Chips and dust must stay out of a ball nut, and its grease must stay in, while a 20 mm shaft turns through it at up to 2,400 rpm and 60 °C. The shaft has a right-hand ball groove of 5 mm lead, 17.2 mm across at its root, with 0.3 mm chamfers on the crest. The seal sits in a 30 mm round pocket with a 0.6 mm corner radius, whose floor is the datum: the shaft's crest crosses the floor at 0°, a hole 2 mm across and 1.5 deep lies at radius 13.4, 70° clockwise from there as seen from outside the nut, and a wire clip lies across the outer face from 1.8 mm up, its sides about 13.6 mm from the axis. Drag should stay below 0.1 N m each, and 10,000 are needed a year.

A round lip would seal the crest and leave the groove open, so the opening has the shaft's own section, groove included, drawn 0.1 mm smaller in radius. Nitrile stands the grease and the heat, and compression moulding makes the shape in one shot, with a lip that strips off the pin.

The lip is 0.8 mm thick and hangs free for about 1.1 mm at the crest, so it bends instead of clamping the shaft. I estimate 0.04 N m of drag, still to be measured.

That opening only works in step with the groove. A 2 mm peg, 1.2 long and slightly tapered, drops into the floor's hole, sets the angle and stops the ring turning. The outer ring is 1.8 mm thick to stay below the clip, 30.3 across to grip the pocket, and 2.9 wide, so the clip's sides bear on solid rubber. A 0.4 mm chamfer leads it into the pocket.

The part in build123d (millimetres):

```python
"""Wiper. A rubber ring, seated on z = 0, whose thin lip has the shaft's own section."""

from math import sqrt
from build123d import *

lead = 5  # the shaft's groove is chased and polished, not rolled; the nut's is lapped after hardening, not ground
track_r = 10.2  # circle of the balls' centres
arch_r = 1.67  # each flank's radius
arch_rise, arch_shift = 0.057, 0.046  # its centre's radial and axial offset: 0.04 of end play, contact at 48 degrees under thrust
screw_d = 20
crest_chamfer = 0.3
pocket_d = 30
pocket_depth = 3.5
clip_groove_width = 0.9
clip_groove_in = 0.8
draft = 2
wiper_t = pocket_depth - clip_groove_in - clip_groove_width  # it leaves the clip's groove free
wiper_grip, wiper_chamfer, rim_d = 0.3, 0.4, 24.5
lip_t, lip_d, lip_grip = 0.8, 22, 0.1  # drawn free: the lip presses on crest and groove all round
peg_d, peg_length, peg_r, peg_angle = 2, 1.2, 13.4, -70  # a peg in the pocket's floor sets and keeps the lip in step with the groove


def corners_at(sketch, *places):
    return [sketch.vertices().sort_by_distance(place)[0] for place in places]


def flank(side, r):
    """Half the groove's width at radius r; side is -1 in the shaft and 1 in the nut."""
    return sqrt(arch_r**2 - (side * (r - track_r) + arch_rise) ** 2) - arch_shift


def ball_groove(side, land_r, edge_chamfer, turns, sunk=0):
    """The groove that opens onto the land at land_r; turn k starts on +X at z = (k + 0.5) x lead."""
    root_r = track_r + side * (sqrt(arch_r**2 - arch_shift**2) - arch_rise)
    edge_r = land_r + side * edge_chamfer
    half = flank(side, edge_r)
    mouth_r, mouth = land_r - side * 0.2, half + edge_chamfer + 0.2 * bool(edge_chamfer)
    starts = [(0, 0, (k + 0.5) * lead) for k in turns]
    with BuildPart() as groove:
        with BuildSketch(Plane.XZ.shift_origin(Vector(starts[0]) - (sunk, 0, 0))):
            with BuildLine():
                RadiusArc((root_r, 0), (edge_r, half), -side * arch_r)
                Polyline((edge_r, half), (mouth_r, mouth), (mouth_r, -mouth), (edge_r, -half))
                RadiusArc((edge_r, -half), (root_r, 0), -side * arch_r)
            make_face()
        sweep(path=Wire([Edge.make_helix(lead, lead, track_r, start) for start in starts]), is_frenet=True)
    return groove.part


rim = (pocket_d + wiper_grip) / 2
with BuildPart() as opening:
    Cylinder(screw_d / 2 - lip_grip, 2 * lead, rotation=(0, 0, 90))
    add(ball_groove(-1, screw_d / 2, crest_chamfer, range(-2, 2), lip_grip), mode=Mode.SUBTRACT)
with BuildPart() as wiper:
    with BuildSketch(Plane.XZ) as outline:
        Polygon((rim_d / 2, 0), (rim, 0), (rim, wiper_t), (0, wiper_t), (0, wiper_t - lip_t), (lip_d / 2, wiper_t - lip_t), align=None)
        chamfer(corners_at(outline, (rim, 0)), wiper_chamfer)
    revolve(axis=Axis.Z)
    add(opening.part, mode=Mode.SUBTRACT)
    with BuildSketch(), PolarLocations(peg_r, 1, peg_angle):
        Circle(peg_d / 2)
    extrude(amount=-peg_length, taper=draft)

result = wiper.part
```
